The outer pair of arms in a scissor lift needs a cross tie, so that both sides rise together when the load stands at one edge. The arms are flat steel, 50 mm deep and 12 mm thick, with 488 mm between their inner faces. The tie's centre sits on the arms' centre line, 190 mm from the middle pivot. With the lift down, the arms lie at 13 degrees. Rollers then pass 61 mm above the tie's centre, and a grease nipple ends 53 mm below it. In the worst case, 250 kg at the deck's edge, the tie carries 410 N m of torque from one arm to the other. The arms may twist against each other by 0.5 degrees at most. Indoors, 60 a year.

Torque calls for a closed section. I take S235 box tube, 80 × 40 × 4 mm, sawn square to 488 mm and welded between the arms. The 80 mm side lies along the arm and the 40 mm side across it, which leaves 5 mm of arm above and below for the weld.

The wall's middle line encloses 76 × 36 = 2,736 mm². Shear is then 410,000 / (2 × 2,736 × 4) = 19 MPa, so strength is no issue. The twist works out at 0.27 degrees, about half of what is allowed.

Tilted at 13 degrees, the tube with its rounded corners reaches 27 mm above and below its centre and clears both rollers and nipple.

CAD program (build123d, mm):

```python
"""Outer tie, drawn standing on end: z runs from arm to arm, x along the arms. The origin is the tie's centre."""

from build123d import *

ARM_T = 12
OUTER_X = 250
TIE_W = 80
TIE_H = 40
TIE_WALL = 4


def box_tube(plane, w, h, wall, length):
    """A hollow section, centred on the plane."""
    with BuildSketch(plane, mode=Mode.PRIVATE) as sketch:
        RectangleRounded(w, h, 2 * wall)
        RectangleRounded(w - 2 * wall, h - 2 * wall, wall, mode=Mode.SUBTRACT)
    extrude(sketch.sketch, length / 2, both=True)


with BuildPart() as part:
    box_tube(Plane.XY, TIE_W, TIE_H, TIE_WALL, 2 * OUTER_X - ARM_T)

result = part.part
```
